Each ball-screw slide of a wafer pre-aligner needs one bracket that holds the screw's thrust bearings and its motor in line, 33 mm above a flat seat. From the face toward the carriage, the screw's end lies 32 mm back; it runs in a matched pair of bearings, 17 mm outside and 12 long together, which a 24 mm square retainer with M3 threads on a 17 mm square clamps with 4 kN, and a coupling 16 across and 20 long joins it to a NEMA 17 motor (42 square, 22 pilot, M3 on a 31 square, shaft 20 long). Two buffers with 5 mm M3 studs, 10 apart and 15 above the seat, stop the carriage on that face while the stalled screw pulls with 560 N; there is room for 45 mm of width and a motor face up to 57 mm back, and 600 are needed a year.

Screw and motor must share an axis, so both seats are in one piece of 6061-T6 and are bored in one holding: 17 mm for the bearings through the motor's 22 mm register.

- **Length:** the motor's face at 53 mm leaves 1 mm between the two shaft ends. The open middle gives access to the coupling.
- **Bearing boss:** 14.6 mm deep, with a 3 mm lip. The bearings end at 15 mm, so the retainer clamps their rings and stays 0.4 mm off the boss.
- **Lip:** it takes 4000 + 560 N on π × 17 × 3 = 160 mm², 28 MPa in shear.
- **Buffers:** their taps are in the same boss, so a stalled screw's pull and the buffers' push cancel within the bracket. They act 18 mm apart in height, which leaves 560 N × 18 mm = 10 N m to tip it toward the carriage; the two M4 screws nearer the motor, 34 mm from the front edge, hold that with 150 N each.
- **Foot:** 42 mm wide and 6 thick, with four M4 holes and two dowel holes to keep the alignment.

The model, in CadQuery:

```python
"""Motor bracket. The bearing seat is bored through the motor's register, in line with it; the retainer presses the matched outer rings together, which preloads the pair."""

import math
import cadquery as cq

THREAD = {2.5: (0.45, 2.9, 5, 5.6), 3: (0.5, 3.4, 6.2, 6.72), 4: (0.7, 4.5, 8, 8.96)}
DRILL_POINT = math.tan(math.radians(20)) / 2  # height of a 140 degree point, as a share of the diameter
TAP_SHORT = 6
DOWEL_SLIP = 3.05
SCREW_H = 33
BUFFER_H = 15
BUFFER_PITCH = 10
MOTOR_W = 42
MOTOR_PILOT = 22
MOTOR_PITCH = 31
FLOOR_T, BOSS_W, BRACKET_L, MOTOR_WALL = 6, 24, 53, 5
FLOOR_PITCH = 33
RETAINER_PITCH = 17
SCREW_BEARING = (6, 9.9, 17, 6)
BEARING_LIP = 3
BEARING_NIP = 0.4
BEARINGS_END = BEARING_LIP + 2 * SCREW_BEARING[3]
BOSS_T = BEARINGS_END - BEARING_NIP
SHOULDER_D = 14.5
LEAD_IN = 0.4


def pair(pitch):
    return [-pitch / 2, pitch / 2]


BRACKET_HOLES = [(x, y) for x in (6, 34) for y in pair(FLOOR_PITCH)]
BRACKET_DOWELS = [(20, y) for y in pair(FLOOR_PITCH)]


def tapped(size, deep):
    """A threaded hole along +X that ends in the point of a 140 degree drill."""
    pitch = THREAD[size][0]
    drill = size - pitch
    drill_deep = deep + 2 * pitch
    return (
        cq.Workplane("XY")
        .polyline([
            (0, 0),
            (0, size / 2),
            (deep, size / 2),
            (deep, drill / 2),
            (drill_deep, drill / 2),
            (drill_deep + DRILL_POINT * drill, 0),
        ])
        .close()
        .revolve(360, (0, 0, 0), (1, 0, 0))
    )


# floor, bearing boss and motor wall
floor = cq.Workplane("XY").box(BRACKET_L, MOTOR_W, FLOOR_T, centered=(False, True, False))
boss = cq.Workplane("XY").box(BOSS_T, BOSS_W, SCREW_H + BOSS_W / 2, centered=(False, True, False))
wall = (
    cq.Workplane("XY", origin=(BRACKET_L - MOTOR_WALL, 0, 0))
    .box(MOTOR_WALL, MOTOR_W, SCREW_H + MOTOR_W / 2, centered=(False, True, False))
)
bracket = floor.union(boss).union(wall)

# bearing seat, its shoulder and the retainer's screws
boss_face = cq.Workplane("YZ", origin=(BOSS_T, 0, SCREW_H))
bracket = (
    bracket.copyWorkplane(boss_face)
    .pushPoints([(0, 0)])
    .hole(SCREW_BEARING[2], BOSS_T - BEARING_LIP)
    .edges(cq.selectors.NearestToPointSelector((BOSS_T, 0, SCREW_H)))
    .chamfer(LEAD_IN)
    .copyWorkplane(boss_face)
    .pushPoints([(0, 0)])
    .hole(SHOULDER_D, BOSS_T)
    .copyWorkplane(boss_face)
    .rarray(RETAINER_PITCH, RETAINER_PITCH, 2, 2)
    .hole(THREAD[3][1], BOSS_T)
)

# motor register and screws
motor_face = cq.Workplane("YZ", origin=(BRACKET_L, 0, SCREW_H))
bracket = (
    bracket.copyWorkplane(motor_face)
    .pushPoints([(0, 0)])
    .hole(MOTOR_PILOT, MOTOR_WALL)
    .edges(cq.selectors.NearestToPointSelector((BRACKET_L, 0, SCREW_H)))
    .chamfer(LEAD_IN)
    .copyWorkplane(motor_face)
    .rarray(MOTOR_PITCH, MOTOR_PITCH, 2, 2)
    .hole(THREAD[3][1], MOTOR_WALL)
)

# buffer screws
for y in pair(BUFFER_PITCH):
    bracket = bracket.cut(tapped(3, TAP_SHORT).translate((0, y, BUFFER_H)))

# floor screws and dowels
floor_face = cq.Workplane("XY", origin=(0, 0, FLOOR_T))
result = (
    bracket.copyWorkplane(floor_face)
    .pushPoints(BRACKET_HOLES)
    .hole(THREAD[4][1], FLOOR_T)
    .copyWorkplane(floor_face)
    .pushPoints(BRACKET_DOWELS)
    .hole(DOWEL_SLIP, FLOOR_T)
)
```
